A rider sets rebound damping by turning this part by hand, often in gloves. It turns on a fixed hub and must move a cross pin along the hub's axis, 1 mm each way, in two turns with at least 20 felt positions.

Zero is the pin's middle position. The hub has an M30 x 1 thread from +4.7 to +13.8 and is plain, 30 mm, from -10 to +2. The pin is 4 mm thick and 35 mm long, is a press fit in a push rod inside the hub, and slides in a slot of the hub, so it can't turn. It goes in last, with this part in place, and must come out for service. Oil pushes it with up to 226 N. At -5.3 a sprung 3 mm ball stands out of the hub to a radius of 15.5 mm.

Room: a 47 mm recess whose floor is at -10 and rim at -4; a 24 mm spanner hexagon runs from +16 to +24 and must stay usable. Rain and grit. 1,500 a year.

The hub's 1 mm pitch already gives 2 mm in two turns, so the knob only has to carry the pin along while it turns round it. A groove inside does that: 35.6 mm in diameter and 4.1 mm wide, round the ends of the 35 mm pin. The pin enters through a 4.05 mm hole on one side, and a 2.5 mm hole opposite lets a drift push it out. Its press fit in the push rod keeps it from sliding out when it faces the larger hole. The 226 N is shared by two pin ends that reach 2.4 mm into the groove, so aluminium is enough.

Twelve shallow grooves in the 30.2 mm bore meet the ball: 24 clicks in two turns, 0.083 mm each.

Outside it is 40 mm across and 23 mm high, with twelve flutes 0.8 mm deep for grip. That leaves 1.4 mm of wall outside the pin's groove. At its lowest it stays 1.5 mm off the recess floor. At its highest it covers 0.5 mm of the hexagon and leaves 7.5 mm for the spanner. It is turned from 6061-T6, fluted with a 20 mm cutter and anodised black.

CAD program (FreeCAD, mm):

```python
"""Rebound knob. The brief's zero, the pin's middle position, is at Z = 270 here; + is up in both."""

import FreeCAD as App
import Part
from FreeCAD import Vector

KNOB_THREAD = (30, 1)
PLAY = 0.1
PIN_D, PIN_L, PIN_Z, PIN_HOLE_D, DRIFT_HOLE_D = 4, 35, 270, 4.05, 2.5
REBOUND_TRAVEL = 1
KNOB_THREAD_Z = 274
REBOUND_D = 40
REBOUND_Z = 262.5
REBOUND_TOP = 285.5
FLUTES = 12
FLUTE_DEPTH = 0.8
REBOUND_FLUTE_D = 20
CLICKS = 12
CLICK_D = 4
CLICK_DEPTH = 0.4
KNOB_PLAY = 0.2

ORIGIN = Vector(0, 0, 0)
X_AXIS = Vector(1, 0, 0)
Z_AXIS = Vector(0, 0, 1)


def click_r(hub_d):
    """How far the detent grooves in a knob reach from its axis."""
    return (hub_d + KNOB_PLAY) / 2 + CLICK_DEPTH


d, hub = KNOB_THREAD[0], KNOB_THREAD[0] + KNOB_PLAY
thread_z = KNOB_THREAD_Z + 2 * REBOUND_TRAVEL
shoulder_z = REBOUND_TOP - 2.5

profile = [
    (hub / 2, REBOUND_Z),
    (REBOUND_D / 2 - 0.5, REBOUND_Z),
    (REBOUND_D / 2, REBOUND_Z + 0.5),
    (REBOUND_D / 2, shoulder_z),
    (d / 2 + 1, REBOUND_TOP),
    (d / 2 + 0.3, REBOUND_TOP),
    (d / 2, REBOUND_TOP - 0.3),
    (d / 2, thread_z),
    (hub / 2, thread_z - KNOB_PLAY / 2),
]
points = [Vector(r, 0, z) for r, z in profile]
body = Part.Face(Part.makePolygon(points + points[:1])).revolve(ORIGIN, Z_AXIS, 360)
shoulder = [
    e for e in body.Edges
    if e.BoundBox.ZMin > shoulder_z - 0.1 and e.BoundBox.ZMax < shoulder_z + 0.1
]
body = body.makeFillet(3, shoulder)

# carries the cross pin
groove = Part.makeCylinder(
    (PIN_L + 0.6) / 2, PIN_D + PLAY, Vector(0, 0, PIN_Z - (PIN_D + PLAY) / 2)
)
body = body.cut(groove)

flute = Part.makeCylinder(
    REBOUND_FLUTE_D / 2,
    REBOUND_TOP - REBOUND_Z,
    Vector(REBOUND_D / 2 - FLUTE_DEPTH + REBOUND_FLUTE_D / 2, 0, REBOUND_Z),
)
for i in range(FLUTES):
    body = body.cut(flute.rotated(ORIGIN, Z_AXIS, i * 360 / FLUTES))

click_groove = Part.makeCylinder(
    CLICK_D / 2, PIN_Z - REBOUND_Z, Vector(click_r(d) - CLICK_D / 2, 0, REBOUND_Z)
)
for i in range(CLICKS):
    body = body.cut(click_groove.rotated(ORIGIN, Z_AXIS, i * 360 / CLICKS))

# the pin goes in here
pin_hole = Part.makeCylinder(PIN_HOLE_D / 2, d, Vector(-d / 2, 0, PIN_Z), -X_AXIS)
# and is driven out from here
drift_hole = Part.makeCylinder(DRIFT_HOLE_D / 2, d, Vector(d / 2, 0, PIN_Z), X_AXIS)

result = body.cut(pin_hole).cut(drift_hole).removeSplitter()
Part.show(result)
```
